Twelve slots in each motor's stator need insulation between the copper coils and the steel, 12,000 pieces a year.

The stack is 86.8 long. Seen from the shaft axis, each slot lies between two teeth that are 30° apart and 6 wide, with parallel sides. The teeth run from 26.2 to 41.2 along their centre lines. The slot's floor lies square to each tooth and meets in a ridge. Corners have a radius of 0.6. The mouth is 3.6 wide, and a 2.4 mm needle passes through it while winding.

Moulded insulators on the stack's ends continue the teeth's outline for 3.4. The wire is pulled tight over them.

Each coil is eleven turns deep at a pitch of 1.28, so space is short. The motor runs on 400 V, and its windings reach about 140 °C. Resin fills the slot afterwards.

Space decides this part. Eleven turns need 14.1 of the slot's 15 mm, so the insulation has to be thin. I use polyester film 0.25 thick, in an aramid-faced grade for the winding's heat. It is cut on a steel-rule die and creased hot over a mandrel.

One piece lines the whole slot: both tooth flanks, the floor with its ridge, and the backs of the tooth tips. Its lips end at the edges of the mouth, so they cover the steel next to the coil and still let the needle through.

The weak place is the stack's end, where tight wire could reach a bare steel edge. I make the liner 92.8 long, so it stands out by 3.0 at both ends and laps the moulded insulators, whose straight sides give it 3.4. The coils then trap it, and the resin fixes it for good.

CAD program (CadQuery, mm):

```python
"""Slot liner."""

import math
import cadquery as cq

TEETH = 12
SHEETS = 248
SHEET = 0.35
TOOTH_W, TIP_BACK, TOOTH_ROOT, SLOT_R = 6, 26.2, 41.2, 0.6
LINER_T, LINER_LIP, LINER_OVER = 0.25, 2.2, 3  # the liner stands out of the stack at both ends and laps the insulators
STACK_L = SHEETS * SHEET
HALF_PITCH = math.radians(180 / TEETH)


def beside_tooth(along, across):
    """A point given from a tooth's centre line, as seen from the next slot's."""
    return along * math.cos(HALF_PITCH) + across * math.sin(HALF_PITCH), along * math.sin(HALF_PITCH) - across * math.cos(HALF_PITCH)


def half_slot(inset, mouth):
    """Lip, tip corner and root corner of a slot about x, moved in by inset; the lip ends at mouth from the middle."""
    tip, flank = TIP_BACK + inset, TOOTH_W / 2 + inset
    lip = (tip * math.sin(HALF_PITCH) - mouth) / math.cos(HALF_PITCH)
    return [beside_tooth(tip, lip), (*beside_tooth(tip, flank), SLOT_R - inset), (*beside_tooth(TOOTH_ROOT - inset, flank), SLOT_R - inset)]


def whole_slot(half, inset):
    """Both halves; the slot's floor lies square to each tooth, and comes to a ridge between them."""
    return half + [((TOOTH_ROOT - inset) / math.cos(HALF_PITCH), 0, SLOT_R - inset)] + [(c[0], -c[1], *c[2:]) for c in half[::-1]]


LINER_L = STACK_L + 2 * LINER_OVER


def liner_line(inset):
    """One face of the slot liner, from lip to lip."""
    return whole_slot(half_slot(inset, beside_tooth(TIP_BACK + inset, TOOTH_W / 2 + LINER_LIP)[1]), inset)


corners = liner_line(0) + liner_line(LINER_T)[::-1]
liner = cq.Workplane("XY").polyline([c[:2] for c in corners]).close().extrude(LINER_L)
for x, y, radius in (c for c in corners if len(c) == 3):
    liner = liner.edges(cq.selectors.NearestToPointSelector((x, y, LINER_L / 2))).fillet(radius)

result = liner
```
